Reactor, filter and two heat exchangers are craned into our gas cabinet during assembly. Design one lifting point for the tops of all four. The exchangers have one each and the others two each, so it is six per cabinet, 240 a year.

The worst case is an exchanger of about 105 kg on a single point. Allow double for jerks. The pull is upright, from a shackle with a pin of up to 20 mm.

The vessels are stainless steel with tops 2 to 3 mm thick. An exchanger has a bar 20 wide and 162 long under its top at this place, which leads the load into its core. Insulating board up to 50 thick covers the tops and has a slot of 56 × 16 for the lifting point. The reactor slides in under a frame rail 95 above its top, with the shackle off.

The points stay on in service, when the reactor runs at 250 °C.

A flat blade does this job: it passes the narrow slot, and its foot can follow the bar under the exchanger's top. It is laser-cut from 8 mm 316L, welded on and passivated with the vessel. Being of the vessel's own kind of steel, it welds without trouble and can stay on at 250 °C.

The blade is 50 wide, which leaves 3 mm at each end of the slot and 4 on each side.

Height is tight. The eye must clear 50 mm of board, yet the whole must pass under a rail at 95. With the eye's centre at 65, in the middle of the round top, its lower edge would stand 4 above the board. The round top ends at 90, 5 below the rail.

That would clear the pin, but not the shackle. With a 20 pin its ears are about 40 across and stand wider apart than the slot. Under load they would reach down to 46 and dig 4 into the board. So the eye's centre sits at 72, 7 above the middle of the round top, and the ears pass 3 above the board.

The 22 eye takes a 20 pin. At its height the round top is 48 wide, so beside it remain (48 - 22) × 8 = 208 mm². Twice 105 kg is 2060 N, so the stress is 10 MPa. The 7 mm left above the eye shear at 2060 / (2 × 7 × 8) = 18 MPa. Strength therefore does not set the thickness.

The model, in build123d:

```python
"""Lifting lug."""

from build123d import *

def both(size):
    return (-size, size)


CUT = Mode.SUBTRACT
LIFTING_LUG = (50, 90, 8)
LIFTING_EYE, LIFTING_EYE_Z = 22, 72  # so high that the shackle's ears pass above the board


def patch(us, vs, r=0, mode=Mode.ADD):
    """A rectangle between two pairs of edges, in the open sketch."""
    with Locations((sum(us) / 2, sum(vs) / 2)):
        if r:
            RectangleRounded(abs(us[1] - us[0]), abs(vs[1] - vs[0]), r, mode=mode)
        else:
            Rectangle(abs(us[1] - us[0]), abs(vs[1] - vs[0]), mode=mode)


w, h, t = LIFTING_LUG
with BuildPart() as piece:
    with BuildSketch(Plane.XZ):
        patch(both(w / 2), (0, h - w / 2))
        with Locations((0, h - w / 2)):
            Circle(w / 2)
        with Locations((0, LIFTING_EYE_Z)):
            Circle(LIFTING_EYE / 2, mode=CUT)
    extrude(amount=t / 2, both=True)

result = piece.part
```
